- Keeps a plastic pivot pin from sliding out of its boards. Twelve a kit, 360,000 a year.
- Pin: 4.5 mm across, with a groove 3.3 mm in diameter and 1.5 mm wide near its end. The tip beyond the groove is 1.1 mm long.
- Board: the hole behind the clip is 4.9 mm.
- The closest two pins come within 12 mm of each other, centre to centre, and each has a clip at the same height.
- Fitted and removed by a child's fingers, from the side, since some pin ends have little room beyond them.
- Load: about 3 N along the pin, when the arm is laid on its side.
- Must survive being taken off and put back. Indoors, sometimes wet.

Fitting from the side calls for an open clip that springs into the groove. At 360,000 a year it is moulded, in ABS, as a flat shape with 1 degree of draft.

It is 1.3 mm thick, for the 1.5 mm groove, and 11 mm across. That covers the 4.9 mm hole well, gives fingers something to hold, and leaves 1 mm between the two closest clips.

The mouth narrows from 4.5 mm to a 2.7 mm throat, so the jaws must open by 0.6 mm to pass the 3.3 mm groove. A short stiff clip would be strained far more by that. Two windows therefore free the rear half into a thin ring, 1.6 mm wide, and the whole half ring bends. I estimate the strain at under 2 per cent; repeated fitting is to be tested. A tongue 1.3 mm wide runs in from the back and stops the pin at the centre. The windows' outer corners are rounded to 0.6 mm, where the ring bends.

The part in CadQuery (millimetres):

```python
"""Pin clip. An E-clip that snaps sideways into a pin's groove, mouth toward +x. Its jaws spring on the whole thin half ring behind them, at a strain under 2%."""

import cadquery as cq

PIN_D = 4.5
RING_D, RING_T, RING_BORE, RING_THROAT, RING_BACK = 11, 1.3, 3.5, 2.7, 1.6

windows = (
    cq.Sketch()
    .circle(RING_D / 2 - RING_BACK)
    .push([(RING_D / 2, 0)])
    .rect(RING_D, 2 * RING_D, mode="s")
    .reset()
    .rect(RING_D, RING_T, mode="s")
    .vertices("<X or >Y or <Y")
    .fillet(0.6)
    .reset()
)

mouth = [
    (0, -RING_THROAT / 2),
    (RING_BORE / 2, -RING_THROAT / 2),
    (RING_D / 2, -PIN_D / 2),
    (RING_D / 2, PIN_D / 2),
    (RING_BORE / 2, RING_THROAT / 2),
    (0, RING_THROAT / 2),
    (0, -RING_THROAT / 2),
]

profile = (
    cq.Sketch()
    .circle(RING_D / 2)
    .circle(RING_BORE / 2, mode="s")
    .face(windows, mode="s")
    .polygon(mouth, mode="s")
)

clip = cq.Workplane("XY").placeSketch(profile).extrude(RING_T, taper=1)

result = clip
```
